Behind the leaning front panel of a wafer dryer, one plate joins the wet bowl to the cabinet and carries door hinges and controls. Datum: the cabinet's middle (x) and the panel's lower edge (y).

- Bowl: about 6 kg, 82 °C, its rear held elsewhere. Its mouth ring, 298 mm outside, passes through at (10, 320).
- Cabinet: bars behind at x ±205, with M5 threads at y 90, 270 and 450. The panel's M6 screws pass at y 52 and 486.
- Hinges: M6 at x -123.5, y 122, 154, 442 and 474; at most 14 N each and 25 N down.
- Door seal's gas fitting: M5 at (-141, 461.5).
- Buttons: 22 mm, keyed, at (161.5, 117) and (161.5, 168.5).
- Door switch: M3 at x 173, y 220 and 234.
- Earth lug: M5 at (175, 58).
- Buttons, switch and lug must be reachable from the front.
- Room: 436 x 531 mm.
- 200 a year.

Bowl, hinges and door switch have to keep their places relative to each other, so one flat plate carries them all. It is 316L like the bowl, to which it is TIG welded. Laser cutting makes its outline and large openings without a tool, which suits 200 a year.

The plate is 434 x 510 mm, 1 mm short of each side wall. At 5 mm thick it gives the hinge screws five turns of M6 thread. It also lets the M5 heads sink flush under the panel, with about 2 mm of steel left below the countersinks.

The mouth's hole is 298.1 mm, which leaves 0.05 mm all round the ring, close enough to weld. The button holes are 22.3 mm with a notch for the key, so that a button cannot turn.

A window of 300 x 62 mm below the bowl lets a hand reach the buttons, switch and earth lug once the front panel is off.

The model, in CadQuery:

```python
"""Front plate."""

import cadquery as cq

CLEAR = {3: 3.4, 4: 4.5, 5: 5.5, 6: 6.6, 8: 9, 10: 11, 12: 13.5}
WIDTH = 460
WALL = 12
INSIDE = WIDTH - 2 * WALL
CHAMBER_CLEAT = (10, 520)  # up the leaning panel
PANEL_SCREW_X = 205
CHAMBER_SCREWS = (52, 486)
PLATE_SCREWS = (90, 270, 450)
PLATE_T = 5
AXIS_AT = (10, 320)  # the rotor's axis on the leaning panel
DOOR_MID = -22
DOOR_U = (-157, 153)
DOOR_H = 369
DOOR_T = 12
HINGE_U = DOOR_U[0] + DOOR_T / 2
BLOCK_H = 49
BLOCK_SCREW_U, BLOCK_SCREWS = 17.5, (8.5, 40.5)  # from the pin, from the block's inner end
BLOCK_V = DOOR_H / 2 - BLOCK_H  # the blocks' inner ends, each side of the door's middle
PIN_IN = 22
SEAL_PORT = PIN_IN + 6
SEAL_PORT_AT = (HINGE_U, DOOR_MID + BLOCK_V + SEAL_PORT)
HINGE_SCREWS_AT = [(HINGE_U + BLOCK_SCREW_U, DOOR_MID + end * (BLOCK_V + v)) for end in (1, -1) for v in BLOCK_SCREWS]
REED_AT = (163, -93)
REED_SCREWS = 14
BUTTONS_AT = [(151.5, -151.5), (151.5, -203)]
HAND_HOLE, HAND_HOLE_AT, BOWL_EARTH_AT = (300, 62, 20), (-20, -264), (165, -262)  # in the front plate, behind the chamber panel
MOUTH_D = 290
MOUTH_T = 4
WELD_PLAY = 0.1


def both_sides(heights, x=PANEL_SCREW_X):
    return [(side * x, h) for h in heights for side in (-1, 1)]


def shifted(about, places):
    return [(about[0] + x, about[1] + y) for x, y in places]


plate = (
    cq.Workplane("XY")
    .box(INSIDE - 2, CHAMBER_CLEAT[1] - CHAMBER_CLEAT[0], PLATE_T, centered=(True, False, False))
    .translate((0, CHAMBER_CLEAT[0], -PLATE_T))
    .pushPoints(both_sides(CHAMBER_SCREWS))
    .hole(CLEAR[6])
    .pushPoints(both_sides(PLATE_SCREWS))
    .cskHole(CLEAR[5], 2 * 1.12 * 5, 90)  # ISO 10642
    .pushPoints([AXIS_AT])
    .hole(MOUTH_D + 2 * MOUTH_T + WELD_PLAY)
    .pushPoints(shifted(AXIS_AT, BUTTONS_AT))
    .hole(22.3)  # IEC 60947-5-1, with its notch
    .pushPoints(shifted(AXIS_AT, BUTTONS_AT))
    .rect(3.2, 24.1 - 22.3 / 2, centered=(True, False))
    .cutBlind(-PLATE_T)
    .pushPoints(shifted(AXIS_AT, HINGE_SCREWS_AT))
    .hole(6)
    .pushPoints(shifted(AXIS_AT, [SEAL_PORT_AT, BOWL_EARTH_AT]))
    .hole(5)
    .pushPoints(shifted(AXIS_AT, [(REED_AT[0], REED_AT[1] + end * REED_SCREWS / 2) for end in (-1, 1)]))
    .hole(3)
)

# to reach buttons, door switch and earth lug
hand_hole = (
    cq.Workplane("XY")
    .pushPoints(shifted(AXIS_AT, [HAND_HOLE_AT]))
    .rect(HAND_HOLE[0], HAND_HOLE[1])
    .extrude(-PLATE_T)
    .edges("|Z")
    .fillet(HAND_HOLE[2])
)

result = plate.cut(hand_hole)
```
